This half of an arcade gun holds the mechanism, while a matching right half, adapted to it, closes the seam. With x forward and y up in mm, a recoil bracket is screwed down at x -7 and 38, y -14 and 23, and a 76 x 40 board on a 67 x 31 pattern about (148, -2), both with undersides 14 from the seam; a 27.8 x 15.9 x 10.3 microswitch stands upright about (-53, -97), centred on the seam, and a 52 x 28 x 10 trigger with side lugs slides 6 rearward along y -51 against a 6 mm spring. A viewer is screwed to the flat back at x -128, 9 from the seam at y 8, 76 and 108, and the gun's lead comes from it through the back at y 44, on the seam; the right half has an eye for a lanyard at (-92, 80), 26 from the seam; a tug of 500 N may act between the halves, players grip the gun all day, it must be light, and 120 are needed a year.

At 120 a year a steel mould does not pay, so the half is sintered in PA12 nylon and painted. Walls are 2.5 mm, with solid material mainly at screws and trigger.

Bosses bring bracket and board to their level, and a pad carries the switch. The slideway leaves the trigger 0.3 mm on each side; its rear end stops the pull, and a pocket behind it seats the spring.

Printed halves can differ by about 0.3 % in length. Many close-fitting spigots would therefore jam, so there are two, 7 mm across and 2 mm high. The one above the grip fits a round socket, the other, 256 mm ahead, a slot. The 500 N tug on the first alone bears 500 / (7 x 2) = 36 MPa, which is high for nylon, so ten screws also clamp the seam. Their 2.8 mm pilot holes are 14 mm deep. Ribs at the back take the viewer's screws in 15 mm deep holes.

The model, in CadQuery:

```python
"""Left shell."""

import cadquery as cq

WALL = 2.5
GUN_HALF = 24
GUN_BACK = -128
RAIL_BOTTOM = -68
PANEL = 1.5
GUN_BLOCKS = (  # side outline, half width, chamfer
    ([(GUN_BACK, -24), (-20, -24), (10, -29), (241, -29), (240, 12), (233, 38), (-10, 38), (-35, 32), (GUN_BACK, 32)], GUN_HALF, 5),
    ([(-10, 20), (226, 20), (226, 46), (213, 54), (187, 54), (173, 47), (67, 47), (3, 55), (-10, 50)], 10, 2.5),
    ([(GUN_BACK, 10), (-8, 10), (-8, 48), (GUN_BACK, 128)], 18, 4),
    ([(70, RAIL_BOTTOM), (135, RAIL_BOTTOM), (243, -58), (246, -33), (232, -12), (70, -12)], 21, 5),
    ([(26, -76), (52, -93), (87, -93), (87, -10), (26, -10)], 18, 4),
    ([(49, -82), (84, -86), (84, -36), (70, -36), (52, -54)], 20, 2),
)
GRIP_HALF, GRIP_R = 16, 11
GRIP = (-15, -90, -24), (-32, -76, -24), (-50, -68, -24), (-72, -69, -23), (-105, -77, -22), (-132, -78, -22), (-152, -79, -18)  # y, back, front
GUARD_AT, GUARD, GUARD_T, GUARD_HALF = (1, -49), (50, 46, 12), 7, 9
PANELS = [(12, -23), (235, -23), (234, 1), (36, 1)], [(-90, -16), (-14, -18), (8, 15), (-28, 26), (-116, 26)]
SLIDE_LINE = (204, 32), (176, 10), (26, 10), (-2, -20)
SIGHT_SLOT = (64, 25), (78, 17), (158, 19), (174, 31), (84, 31)
MARKS = {  # by the half width of their face: first middle, step, count, length, width, angle
    GUN_HALF: (((221, -13), (-27, 0), 3, 9, 4, 120), ((226, 21), (-11, 0), 2, 18, 3, 65), ((-25, -4), (-20, 0), 3, 20, 4, 45),
               ((-68, 11), (-2, 5), 3, 72, 2, 0), ((40, 17), (-1, 4.5), 4, 40, 2, 0), ((62, -10), (0, 0), 1, 34, 13, 0)),
    21: (((180, -51), (0, 0), 1, 104, 2.5, 3),),
    18: (((-46, 49), (-20, 0), 2, 18, 3, 145),),
    GRIP_HALF: (((-58, -87), (0, 0), 1, 96, 1.5, 85), ((-47, -143), (0, 0), 1, 32, 4, 165)),
}
SHELL_SCREWS = (208, -2), (220, -44), (92, -10), (62, -72), (-32, -84), (-45, -128), (-48, 8), (-28, 48), (-112, -11), (-114, 92)
SHELL_BOSS = 11
SHELL_SLOT = 1
SPIGOT_AT = (SHELL_SCREWS[6], SHELL_SCREWS[0])
MOUNT_Y = (8, 76, 108)
MOUNT_Z = 9
MOUNT_RIB = (18, 11)
WIRE_HOLE = (44, 16)
SPIGOT = (7, 2)
SHELF_IN_GUN = -14
PLAY = 0.3
EYE_AT = (-92, 80, 26)
TRIGGER_Y = -51
TRIGGER_H = 28
TRIGGER_T = 10
TRIGGER_BACK = -57
TRIGGER_PULL = 6
LUG_X, LUG, NOTCH_X, NOTCH = -31, (5, 10, 3), -37.6, (9, 8)  # its stop lugs, and the notch that takes the switch's lever
SPRING_X = -65
SPRING_D = 6
SWITCH_AT, SWITCH, SWITCH_HOLES = (-53, -97), (27.8, 15.9, 10.3), ((-11.1, 5.15), (11.1, -5.15))  # V3 microswitch
LEVER = (50, 0.5, 4.4)
COIL_AT = (8, 4.5)
BRACKET_SCREWS = [(x, y) for x in (-15, 30) for y in (-18.5, 18.5)]
PCB_AT = (148, -2)
PCB_HOLES = (67, 31)


def grid(dx, dy, at=(0, 0)):
    """The corners of a rectangle."""
    return [(at[0] + x, at[1] + y) for x in (-dx / 2, dx / 2) for y in (-dy / 2, dy / 2)]


def folded(corners, radius, t, height):
    """Bent strip, standing on XY: one face runs through the corners, and the strip lies to its left."""
    p = [cq.Vector(*c) for c in corners]
    n = [cq.Vector(a.y - b.y, b.x - a.x).normalized() for a, b in zip(p, p[1:])]
    far = [c + (m + k) * (t / (1 + m.dot(k))) for c, m, k in zip(p, n[:1] + n, n + n[-1:])]
    strip = cq.Workplane("XY").polyline([(v.x, v.y) for v in p + far[::-1]]).close().extrude(height)
    for a, b, m, k in zip(p[1:-1], far[1:-1], n, n[1:]):
        inner, outer = (b, a) if m.cross(k).z > 0 else (a, b)
        for v, r in ((inner, radius), (outer, radius + t)):
            strip = strip.edges(cq.selectors.NearestToPointSelector((v.x, v.y, height / 2))).fillet(r)
    return strip


BRACKET_HOLES = [(COIL_AT[0] + x, COIL_AT[1] + y) for x, y in BRACKET_SCREWS]
SWITCH_SCREWS = [(SWITCH_AT[0] + y, SWITCH_AT[1] + x) for x, y in SWITCH_HOLES]
MOUNTS = [(y, z) for y in MOUNT_Y for z in (-MOUNT_Z, MOUNT_Z)]
TRIGGER_STOP = TRIGGER_BACK - TRIGGER_PULL


def rearward(front, y, length, height, width):
    """A box that runs back from its front end."""
    return cq.Workplane("XY", origin=(front - length, y, 0)).box(length, height, width, centered=(False, True, True))


def gun_form(inset):
    """The gun's outside, or with an inset the room in it."""
    sections = []
    for y, back, front in GRIP:
        section = (
            cq.Workplane("XZ", origin=((back + front) / 2, max(y, GRIP[-1][0] + inset), 0))
            .rect(front - back - 2 * inset, 2 * (GRIP_HALF - inset))
            .val()
        )
        sections.append(section.fillet2D(GRIP_R - inset, section.Vertices()))
    form = cq.Workplane(obj=cq.Solid.makeLoft(sections))
    for outline, half, edge in GUN_BLOCKS:
        block = cq.Workplane("XY").workplane(offset=inset - half).polyline(outline).close()
        if inset:
            block = block.offset2D(-inset, "intersection")
        block = block.extrude(2 * (half - inset))
        form = form.union(block.faces("|Z").edges().chamfer(edge - 0.6 * inset))
    return form


def at_shell_screws(d):
    """Round, but oblong at the muzzle's two screws: the halves shrink to different lengths."""
    return (
        cq.Workplane("XY")
        .pushPoints(SHELL_SCREWS[:2])
        .slot2D(SHELL_SLOT + d, d)
        .pushPoints(SHELL_SCREWS[2:])
        .circle(d / 2)
        .extrude(GUN_HALF, both=True)
    )


def gun_shell():
    """Both halves as one, with all that they have alike."""
    # screw bosses, the eye's root and the trigger's guide stay solid
    room = (
        gun_form(WALL)
        .cut(at_shell_screws(SHELL_BOSS))
        .cut(
            cq.Workplane("XY")
            .pushPoints([(GUN_BACK, y) for y in MOUNT_Y])
            .box(*MOUNT_RIB, 2 * GUN_HALF, centered=(False, True, True))
        )
        .cut(cq.Workplane("XY").pushPoints([EYE_AT[:2]]).circle(14).extrude(GUN_HALF, both=True))
        .cut(rearward(0, TRIGGER_Y, -GRIP[0][1], TRIGGER_H + 8, 2 * GUN_HALF))
    )
    for z in (GUN_HALF - 4 - WALL, -GUN_HALF):  # behind the sight slots
        room = room.cut(
            cq.Workplane("XY").workplane(offset=z).polyline(SIGHT_SLOT).close()
            .offset2D(WALL, "intersection").extrude(4 + WALL)
        )

    # trigger guard
    guard = (
        cq.Workplane("XY")
        .box(GUARD[0] + 12, GUARD[1] + 2 * GUARD_T, 2 * GUARD_HALF)
        .cut(cq.Workplane("XY").box(GUARD[0], GUARD[1], 2 * GUARD_HALF).edges("|Z").fillet(GUARD[2]))
        .translate((*GUARD_AT, 0))
    )
    shell = gun_form(0).union(guard)
    for outline in PANELS:
        shell = shell.union(cq.Workplane("XY").polyline(outline).close().extrude(GUN_HALF + PANEL, both=True))
    shell = shell.cut(room)

    for half, marks in MARKS.items():
        for z in (half - 0.8, -half - PANEL):
            for (x, y), (dx, dy), count, long, wide, angle in marks:
                shell = shell.cut(
                    cq.Workplane("XY")
                    .workplane(offset=z)
                    .pushPoints([(x + k * dx, y + k * dy) for k in range(count)])
                    .slot2D(long, wide, angle)
                    .extrude(PANEL + 0.8)
                )
            if half == GUN_HALF:
                shell = shell.cut(folded(SLIDE_LINE, 3, 2, PANEL + 0.8).translate((0, 0, z)))
    for z in (GUN_HALF - 4, -GUN_HALF):
        shell = shell.cut(cq.Workplane("XY").workplane(offset=z).polyline(SIGHT_SLOT).close().extrude(4))

    # muzzle
    shell = shell.cut(
        cq.Workplane("YZ", origin=(GUN_BLOCKS[0][0][4][0], COIL_AT[1], 0)).circle(9).extrude(6, both=True)
    )
    # the trigger's slideway, whose end stops the pull
    shell = (
        shell
        .cut(rearward(0, TRIGGER_Y, -TRIGGER_STOP, TRIGGER_H + 2 * PLAY, TRIGGER_T + 2 * PLAY))
        .cut(rearward(LUG_X, TRIGGER_Y, LUG[0] + TRIGGER_PULL + 1, LUG[1] + 2, TRIGGER_T + 2 * LUG[2] + 1))
        .cut(rearward(NOTCH_X + 1, TRIGGER_Y - TRIGGER_H / 2, TRIGGER_PULL + 3, 2 * NOTCH[1], LEVER[2] + 2))
        .cut(cq.Workplane("YZ", origin=(SPRING_X, TRIGGER_Y, 0)).circle(SPRING_D / 2 + 0.4).extrude(4))
    )
    return (
        shell
        .cut(cq.Workplane("YZ", origin=(GUN_BACK, 0, 0)).pushPoints(MOUNTS).circle(1.65).extrude(MOUNT_RIB[0] - 3))
        .cut(
            cq.Workplane("YZ", origin=(GUN_BACK, WIRE_HOLE[0], 0))
            .circle(WIRE_HOLE[1] / 2)
            .extrude(2 * WALL, both=True)
        )
    )


half = gun_shell().cut(cq.Workplane("XY").box(1000, 1000, 100, centered=(True, True, False)))

shelf = cq.Workplane("XY", origin=(0, 0, SHELF_IN_GUN)).pushPoints(BRACKET_HOLES + grid(*PCB_HOLES, PCB_AT))
half = half.union(shelf.circle(3.5).extrude(-(GUN_HALF + SHELF_IN_GUN - 1)))
shelf = cq.Workplane("XY", origin=(0, 0, SHELF_IN_GUN)).pushPoints(BRACKET_HOLES + grid(*PCB_HOLES, PCB_AT))
half = half.cut(shelf.circle(1.15).extrude(-8.4))

half = half.union(
    cq.Workplane("XY", origin=(*SWITCH_AT, -SWITCH[2] / 2))
    .rect(SWITCH[1] + 2, SWITCH[0] + 2)
    .extrude(-(GRIP_HALF - SWITCH[2] / 2 - 2))
)
half = half.cut(
    cq.Workplane("XY", origin=(0, 0, -SWITCH[2] / 2)).pushPoints(SWITCH_SCREWS).circle(1.15).extrude(7.5, both=True)
)
# for the switch's leads
half = half.cut(cq.Workplane("XY", origin=(SWITCH_AT[0] + 3, TRIGGER_Y, -10.5)).box(6, TRIGGER_H + 10, 5))
# two spigots line the halves up
half = half.union(cq.Workplane("XY").pushPoints(SPIGOT_AT).circle(SPIGOT[0] / 2).extrude(SPIGOT[1]))
half = half.cut(cq.Workplane("XY").pushPoints(SHELL_SCREWS).circle(1.4).extrude(14, both=True))

result = half
```
